A stirring tool has a blade on one side and a fork on the other. Your part joins both to the drive stub.

Datum: the centre of the stub's end face, 10 mm across; Z ahead along the axis, X toward the fork.

- The fork's back is a 6 mm rod square to the XZ plane, at X 65, Z 10.
- The blade is a 1.5 mm plate between X −74 and −122, Z 82 and 140. It needs support along its outer part.
- The tool turns in a wok whose inside is a sphere of radius 246.5 mm. The sphere's centre lies 108 mm off the axis, 1.4 mm behind the datum. Stay at least 2 mm clear of it in every position.

At a stall the motor gives 6 N m: 64 N at X −94, Z 111, or 120 N at X 50, Z 120, both square to the XZ plane. Tell us if anything takes a set. It touches food at up to 280 °C and is washed daily. 800 a year.

One rod can run from fork to blade across the stub, so I bend it from 8 mm stainless 304 in a single plane. A round rod has no corners for food to stick in, and it needs no tool of its own.

From the stub it runs outward to an elbow near X −128, Z 46, and then turns in along the wok's wall. There it backs the blade over some 35 mm. The elbow's 12 mm bend passes the wok at about 3 mm. The other end stops 3 mm short of the fork rod's centre line, so it butts on its side for welding.

A stall on the blade gives at most 64 × 136/50.3 = 173 MPa beside the stub, under the 205 MPa of annealed 304 when cold. But 304 keeps only about 155 MPa at 150 °C and 130 MPa at 280 °C, so if the rod is that hot beside the stub, the blade's side can take a set too. A stall wholly on the fork is worse: 120 N twists the rod by 120 × 116 = 13,900 N mm, and with the bending that makes about 260 MPa. So the fork's side can take a set then. At half that torque it stays near 130 MPa, which is all that the steel bears at 280 °C.

The part in OpenSCAD (millimetres):

```openscad
// Cross arm. The origin lies on the axis, 216 mm behind the brief's datum: the stub's end face is at Z 216 here.

$fn = 96;

ARM_D = 8;
ROD_D = 6;
ARM_AT = 220;
PRONG = [[65, 0, 226], [57, 0, 295, 250], [33, 35, 377]];
BEND_STEP = 1; // degrees of a bend between two sections

function xyz(p) = [p[0], p[1], p[2]];
function unit(v) = v / norm(v);

// The point moved a little toward another: where a rod ends on the side of the next.
function short_of(point, toward, gap) = point + unit(toward - point) * gap;

CROSS_ARM = [
    short_of(PRONG[0], [10, 0, ARM_AT], ROD_D / 2),
    [10, 0, ARM_AT, 12],
    [-10, 0, ARM_AT, 12],
    [-128, 0, 262, 12],
    [-112, 0, 306, 60],
    [-97, 0, 332]
];

// One bend of the centre line, as [point, direction] pairs.
function bend(a, b, c, r) =
    let (
        before = unit(b - a),
        after = unit(c - b),
        turn = acos(before * after),
        inward = unit(after - before * (before * after)),
        start = b - before * r * tan(turn / 2),
        steps = ceil(turn / BEND_STEP)
    )
    [for (k = [0:steps])
        let (t = turn * k / steps)
        [start + before * r * sin(t) + inward * r * (1 - cos(t)),
         before * cos(t) + inward * sin(t)]];

// The centre line of a rod through [x, y, z], with a bend's radius as the fourth number.
function bent(points) =
    let (
        last = len(points) - 1,
        p = [for (q = points) xyz(q)]
    )
    [
        [p[0], unit(p[1] - p[0])],
        for (i = [1:last - 1]) each bend(p[i - 1], p[i], p[i + 1], points[i][3]),
        [p[last], unit(p[last] - p[last - 1])]
    ];

// A round rod whose centre line lies in a plane of constant y.
module rod(points, d) {
    path = bent(points);
    n = $fn;
    rings = len(path);
    side = [0, 1, 0];

    polyhedron(
        points = [
            for (s = path, j = [0:n - 1])
                s[0] + d / 2 * (cos(360 * j / n) * side + sin(360 * j / n) * cross(s[1], side))
        ],
        faces = [
            [for (j = [0:n - 1]) j],
            for (i = [0:rings - 2], j = [0:n - 1])
                let (k = (j + 1) % n)
                [i * n + j, (i + 1) * n + j, (i + 1) * n + k, i * n + k],
            [for (j = [n - 1:-1:0]) (rings - 1) * n + j]
        ],
        convexity = 4
    );
}

rod(CROSS_ARM, ARM_D);
```
